An Arduino Uno with three boards plugged on top, some 120 g in all, rides on the sloping side of a small robot. This part holds the Uno to the body. Positions are (x forward, u down the slope) in mm from one datum on the body's rim.

- Body: four flat bosses with M3 threads at (-45,-5), (11,7), (11,35) and (-66,35).
- Uno: 3.2 mm holes at (-47,54.5), (5,49.4), (5,21.4) and (-45.8,6.2). The board covers x = -61 to 7.6 and u = 3.7 to 57.
- A soldered pin lies 3.6 mm from the centre of the last hole. Nothing may touch it.
- Solder tails stand out under the board.
- The slope is 50°. The Uno must come off without loosening this part.
- Dry indoor use, 10 a year.

All four body screws lie outside the Uno's edge, so one flat plate can be screwed down first and the board fitted after it. I print it in PETG, 3 mm thick, flat on the bed with its bosses up.

Three bosses, 8 mm across and 3 mm high, lift the solder tails off the plate. Each has a 4 mm hole through its full 6 mm for a brass M3 insert, because the board will come off more than once.

A boss of that size at the fourth hole would reach 4 mm out and touch the soldered pin. There I put a plain rest, 4.5 mm across and without a screw. It supports the corner when shields are pushed on, and three screws hold 120 g easily.

The body screws pass through 3.4 mm holes. A window of 44 x 24 mm between the bosses saves about 3 cm³ of print.

The model, in CadQuery:

```python
"""Control carrier, for the robot's right side.

The origin is the brief's datum in x and u, but y points up the slope: y = -u. The underside, z = 0, lies on the body's bosses."""

import cadquery as cq

RIGHT = -1
M3_CLEAR = 3.4
M3_INSERT_D = 4
BOSS_D = 9  # of the body's bosses; those on this plate are 1 mm narrower
CARRIER_T = 3
CARRIER_BOSS_H = 3
MOUNTS = ((-45, -5), (11, 7), (11, 35), (-66, 35))
CONTROL_CARRIER = ((-66, 0), (-46, -11), (-20, 0), (16, 2), (16, 42), (9, 59), (-56, 59), (-71, 42))
UNO_AT = (-61, 57)
UNO_HOLES = ((13.97, 2.54), (66.04, 7.62), (66.04, 35.56), (15.24, 50.8))
UNO_REST_D = 4.5  # under the fourth hole, clear of the solder joint of the Uno R3's SCL pin
DECK_U = 31
UNO_POSTS = [(UNO_AT[0] + x, UNO_AT[1] - y) for x, y in UNO_HOLES]


def carrier(side, outline, posts):
    plate = (
        cq.Workplane("XY")
        .polyline([(x, side * u) for x, u in outline])
        .close()
        .extrude(CARRIER_T)
        .edges("|Z")
        .fillet(4)
        .faces(">Z")
        .workplane(origin=(0, 0, 0))
        .pushPoints([(x, side * u) for x, u in MOUNTS])
        .hole(M3_CLEAR)
    )
    window = (
        cq.Workplane("XY")
        .center(-26, side * DECK_U)
        .rect(44, 24)
        .extrude(CARRIER_T)
        .edges("|Z")
        .fillet(4)
    )
    at_posts = cq.Workplane("XY").pushPoints([(x, side * u) for x, u in posts])
    bosses = at_posts.circle(BOSS_D / 2 - 0.5).extrude(CARRIER_T + CARRIER_BOSS_H)
    inserts = at_posts.circle(M3_INSERT_D / 2).extrude(CARRIER_T + CARRIER_BOSS_H, combine=False)
    return plate.cut(window).union(bosses).cut(inserts)


x, u = UNO_POSTS[3]
rest = (
    cq.Workplane("XY")
    .center(x, RIGHT * u)
    .circle(UNO_REST_D / 2)
    .extrude(CARRIER_T + CARRIER_BOSS_H)
)

result = carrier(RIGHT, CONTROL_CARRIER, UNO_POSTS[:3]).union(rest)
```
